The door of a control box must stay open by itself while someone works inside, and shut again after a pull by hand on its stay. The stay is a 10 mm rod with two upright legs 300 mm apart: one turns in the box, the other slides in this part, which sits on the door's inner face. With the door shut, and measured from its hinge axis, the fixed leg stands 234 mm along the door and 45 mm inward, in a socket of 20 mm diameter that the part must clear, and the door's inner face lies 9.5 mm outward; the door opens to 100°, and 120 parts are needed a year.

The sliding leg moves about 403 mm along the door between shut and 100°, so the part is a flat plate with one long slot, 10.6 mm wide for the 10 mm rod. The slot's end stops the door at 100°; at the shut end it runs 6 mm further, so the rod never keeps the door from closing.

Near the open end a notch runs 10 mm toward the door's face. One side slopes and leads the rod in when the open door is pushed back. The other is square to the slot and holds it there, at about 93°. To shut the door, one first opens it about 4° further, which frees the rod from the square side, and then pulls the rod back into the slot; a pull on the rod alone only presses it against the square side. Held in the slot by hand until it is past the notch, the rod lets the door shut.

The plate is 448 x 38 x 5 mm. The slot's centre line lies 22 mm from the door, which leaves 6.7 mm of metal behind the notch, and the inner edge clears the socket by 6.5 mm. It is laser-cut from mild steel and welded on by its long edge.

CAD program (CadQuery, mm):

```python
"""Box stay track. The slot runs along y = 0, with the door's face at y = -22; x counts from the box's side, 14 mm from the hinge axis toward the door's free edge. A push on the open door drives the stay into the notch; drawn back into the slot by hand, it lets the door shut."""

from math import cos, hypot, radians, sin, sqrt
import cadquery as cq

STAY_D = 10
STAY_L = 300
TRACK_OUT = 22
TRACK_T = 5
TRACK_W = 38
TRACK_NOTCH = (8, -10)  # the stay's seat, from the slot's end
BOX_LAP = 5
BOX_SEAL = 4.5
BOX_PIN = (-BOX_LAP - 9, 5)
BOX_SWING = 100
BOX_STAY = (BOX_PIN, (220, 50, 44), TRACK_OUT - BOX_SEAL)  # in the door's frame: its hinge, the stay's socket, the track's slot


def stay_tip(stay, angle):
    """How far along the door the stay's tip stands when the door is so far open."""
    pin, pivot, track_y = stay
    dx, dy = pivot[0] - pin[0], pivot[1] - pin[1]
    a = radians(angle)
    x = pin[0] + dx * cos(a) - dy * sin(a)
    y = pin[1] + dx * sin(a) + dy * cos(a)
    return x + sqrt(STAY_L**2 - (y - track_y) ** 2)


stay = BOX_STAY

width, shut, wide = STAY_D + 0.6, stay_tip(stay, 0), stay_tip(stay, BOX_SWING)
end = wide + 0.3
seat = (end + TRACK_NOTCH[0], TRACK_NOTCH[1])
left, right = round(wide) - 20, round(shut) + 25
r = width / 2

# from a centre of the lead-in to its lower wall
notch_l = hypot(*TRACK_NOTCH)
nx, ny = r * TRACK_NOTCH[1] / notch_l, -r * TRACK_NOTCH[0] / notch_l

track = (
    cq.Workplane("XY")
    .moveTo((left + right) / 2, TRACK_W / 2 - TRACK_OUT)
    .rect(right - left, TRACK_W)
    .moveTo(end, r)
    .lineTo(shut + 6, r)
    .threePointArc((shut + 6 + r, 0), (shut + 6, -r))
    .lineTo(seat[0] + r, -r)
    .lineTo(seat[0] + r, seat[1])  # the square wall that holds
    .threePointArc((seat[0], seat[1] - r), (seat[0] + nx, seat[1] + ny))
    .lineTo(end + nx, ny)  # the lead-in
    .threePointArc((end - r, 0), (end, r))
    .close()
    .extrude(TRACK_T / 2, both=True)
)

result = track
```
